- Trim ring round the right lamp in the face of a small camera quadcopter.
- It sits in a flat-bottomed pocket whose floor is 0.5 to 0.65 mm below the face, except over the last 2 mm toward the inner corner, where the depth runs out to almost nothing.
- Pocket outline, seen from the front with the inner corner as origin: sharp corners at (0, 0), (17.5, 0) and (3.6, -11.1) mm. The real pocket is 0.05 mm larger all round, with its corners rounded to 1.65 mm.
- A lamp dish opens in the pocket's floor. Its mouth starts 1.3 mm inside the sharp outline and must stay clear.
- The ring should stand out from the face, as it takes knocks and fingers.
- Dry use, 0 to 40 °C.
- 60,000 a year.

The pocket sets the outline, so what remains is the section and how to mould it. I choose polycarbonate, because the ring is thin and stands where the nose gets knocked.

The band is 1.3 mm wide, which covers the ledge and leaves the dish open. It is 1.0 mm thick: round most of the ring 0.35 to 0.5 mm of that stands proud, and at the inner corner, where the pocket runs out, nearly all of it. The front edges are rounded by 0.3 mm for fingers, the one at the gate too. Outer corners of 1.6 mm follow the pocket's 1.65 mm with the same 0.05 mm gap.

The gate needs a place where its stub does no harm. I cut the long pointed corner back by 0.4 mm, so the stub stays inside the pocket and cannot hold the ring off its seat. A cut made after the rounding would leave a square front edge about 1 mm long, some 0.4 mm proud of the face, where fingers reach. So I cut first, and round this edge by 0.3 mm with the others. The flat back takes the glue.

The part in build123d (millimetres):

```python
"""Right eye."""

from build123d import *

GATE_FLAT = 0.4  # room for the stub of a gate on a piece that sits in a pocket
FACE = [(-63.6, 36), (-73.1, 74), (-74.9, 100)]
FACE_FLAT = 7.5
FACE_SWEEP = 0.22
EYE_CORNERS = [(4.2, 85.2), (18.2, 75.6), (13.2, 92.4)]
EYE_CORNER_R = 1.6
EYE_RIM_W = 1.3
EYE_RIM_T = 1.0


def face_y(x, z):
    """Where the face lies at x and z."""
    (y0, z0), (y1, z1), (y2, z2) = FACE
    slope, bow = (y1 - y0) / (z1 - z0), ((y2 - y1) / (z2 - z1) - (y1 - y0) / (z1 - z0)) / (z2 - z0)
    return y0 + (z - z0) * (slope + bow * (z - z1)) + max(abs(x) - FACE_FLAT, 0) * FACE_SWEEP


def eye_seat():
    """The plane that the left eye's rim lies on, and the rim's corners in it."""
    a, b, c = [Vector(x, face_y(8, z) + (x - 8) * FACE_SWEEP + 0.5, z) for x, z in EYE_CORNERS]
    seat = Plane(a, x_dir=b - a, z_dir=(b - a).cross(c - a))
    return seat, [tuple(seat.to_local_coords(v))[:2] for v in (a, b, c)]


side = -1

with BuildPart() as p:
    corners = [(x, side * y) for x, y in eye_seat()[1]][::side]
    with BuildSketch() as rim:
        Polygon(*corners, align=None)
        fillet(rim.vertices(), EYE_CORNER_R)
        offset(amount=-EYE_RIM_W, mode=Mode.SUBTRACT)
    extrude(amount=EYE_RIM_T)
    split(bisect_by=Plane((rim.sketch.bounding_box().max.X - GATE_FLAT, 0, 0), z_dir=(-1, 0, 0)))
    fillet(p.faces().sort_by(Axis.Z)[-1].edges(), 0.3)  # after the cut, so that its front edge is rounded too

result = p.part
```
